Two of these go into each spray nozzle, 10,000 a year. They are the end fittings of a flexible rubber joint in its hanging stem. One screws into a 20 mm aluminium tube, the other into a moulded neck 24.7 mm across. Both sockets are tapped M18 × 1, with at least 10 mm of thread.

On the other side the collar carries the rubber, which is 24.5 mm outside and is moulded straight onto it. Three motor leads run through the middle, and the way for them should be 14.5 mm, the same as in the rubber.

When the nozzle's far end is knocked with 15 N, the upper collar sees up to 3.8 N m of bending. A person may also pull the stem with 100 N. The rubber must not creep off. Expect rain and crop chemicals.

Rubber bonded to a smooth tube would rely on the bond alone, so the collar gets a tail with teeth: 19.5 mm across, 20 mm long, with three grooves 4 mm wide and 16.5 mm across that the rubber fills. If the bond ages, the grooves still hold.

Every feature is round, so it is turned from 6061-T6 bar and anodised black. The spigot is 10 mm long, with a 2 mm relief at its root so that the shoulder seats fully. A 24 mm bead, 4 mm thick, forms that shoulder, and a 1.5 mm waist of 20 mm separates it from the tail.

The 14.5 mm bore leaves 1.0 mm of metal under the grooves, the weakest place. Its section modulus is 178 mm³, so 3.7 N m there makes about 21 MPa even if the rubber carries nothing, which is low for this alloy.

The part in CadQuery (millimetres):

```python
"""Collar."""

import cadquery as cq

LEAD_IN = 0.3
ROD_D = 20
STEM_THREAD = 18
SPIGOT_L = 10
STEM_RELIEF_D = 16.6
STEM_RELIEF_W = 2
WIRE_WAY_D = 14.5
BEAD_D, BEAD_H, WAIST_H = 24, 4, 1.5
TAIL_D, TAIL_L, ANCHORS, ANCHOR_D, ANCHOR_W, ANCHOR_PITCH = 19.5, 20, 3, 16.5, 4, 6  # grooves that the sleeve's rubber fills


def spigot_corners():
    """A threaded spigot of the stem, from its shoulder at z = 0 to its end."""
    return [(STEM_RELIEF_D / 2, 0), (STEM_RELIEF_D / 2, STEM_RELIEF_W), (STEM_THREAD / 2, STEM_RELIEF_W), (STEM_THREAD / 2, SPIGOT_L)]


def tail_corners():
    """A collar's grooved tail, from its root at z = 0 to its end."""
    grooves = [corner for top in (k * ANCHOR_PITCH for k in range(1, ANCHORS + 1)) for corner in
               ((TAIL_D / 2, top - ANCHOR_W), (ANCHOR_D / 2, top - ANCHOR_W), (ANCHOR_D / 2, top), (TAIL_D / 2, top))]
    return [(TAIL_D / 2, 0), *grooves, (TAIL_D / 2, TAIL_L), (WIRE_WAY_D / 2, TAIL_L)]


root = BEAD_H + WAIST_H
collar = (
    cq.Workplane("XZ")
    .polyline([
        (WIRE_WAY_D / 2, -SPIGOT_L), *[(r, -z) for r, z in reversed(spigot_corners())],
        (BEAD_D / 2, 0), (BEAD_D / 2, BEAD_H), (ROD_D / 2, BEAD_H), (ROD_D / 2, root),
        *[(r, root + z) for r, z in tail_corners()]])
    .close()
    .revolve(360, (0, 0, 0), (0, 1, 0))
)
collar = collar.faces("<Z").edges(cq.selectors.RadiusNthSelector(0)).chamfer(LEAD_IN)
collar = collar.faces("<Z").edges(cq.selectors.RadiusNthSelector(-1)).chamfer(0.7)
collar = collar.faces(">Z").edges(cq.selectors.RadiusNthSelector(-1)).fillet(1)
collar = collar.edges(cq.selectors.RadiusNthSelector(-1)).fillet(1)  # both rims of the bead

result = collar
```
